- Inside the power cover of a vending kiosk, it keeps the low-voltage service leads apart from the mains wires. x from the cabinet's middle, z from its underside, depth outward from the back panel.
- Cover, of 1 mm steel: front wall's inner face 95.2 out, a side wall's inner face at x = 192, end plates at z = 91.5 and 190.5.
- To be walled in: a twin socket in the front wall, its cut-out from x = 202.5 to 221.5, 22 deep; and a grommet in the floor, 29 across, at x = 211, 61.2 out.
- To be kept out: a mains inlet whose cut-out begins at x = 254; a supply whose front stands 32 out; a 16 mm grommet at x = 250, 53.2 out.
- No load but the leads' own push. One per kiosk, 500 a year.

The cover already gives two walls of the room, its front and its side at x = 192. Two more close it, so one folded strip of 1 mm DC01 is enough, with a 10 mm lap at each end for spot welds.

The floor grommet fixes the rear wall. Its edge comes to 46.7 out, and the wall's face lies at 46.2, just behind it. From there to the supply 13 mm stays free. The other wall stands at x = 230 to 231, between the grommet's edge at 225.5 and the second grommet, which begins at 242. Its lap turns away from the socket and ends at x = 241, 13 short of the inlet's cut-out.

At 98 high the strip leaves 0.5 at each end plate. It goes in without fitting, and no wire can slip past. Welded to the cover, it shares the cover's earth.

The model, in CadQuery:

```python
"""Power partition. With the cover's step it makes a room of their own for the service sockets and their leads; its laps are spot welded in.
x and z are the brief's; y runs from the cabinet's front toward the wall, and the back panel's inner face is at y = 188.2, so a depth is 188.2 - y."""

import cadquery as cq

COVER_X, COVER_Y, COVER_Z, COVER_T, END_T = (104, 191, 288), (145, 92), (90, 192), 1, 1.5
PARTITION, PARTITION_LAP = (231, 143), 10  # walls the service sockets off from the mains


def span(pair):
    return abs(pair[1] - pair[0])


t, (side, rear), lap = COVER_T, PARTITION, PARTITION_LAP
step, front = COVER_X[1] + t, COVER_Y[1] + t
bottom, height = COVER_Z[0] + END_T + 0.5, span(COVER_Z) - 2 * END_T - 1

face = [(side + lap, front + t), (side, front + t), (side, rear), (step, rear), (step, rear - lap)]
other = [(side + lap, front), (side - t, front), (side - t, rear - t), (step + t, rear - t), (step + t, rear - lap)]
partition = cq.Workplane("XY", origin=(0, 0, bottom)).polyline(face + other[::-1]).close().extrude(height)

# bends: one thickness inside, two outside
inside, outside = [face[1], other[2], other[3]], [other[1], face[2], face[3]]
for corners, radius in ((inside, t), (outside, 2 * t)):
    for x, y in corners:
        corner = cq.selectors.NearestToPointSelector((x, y, bottom + height / 2))
        partition = partition.edges("|Z").edges(corner).fillet(radius)

result = partition
```
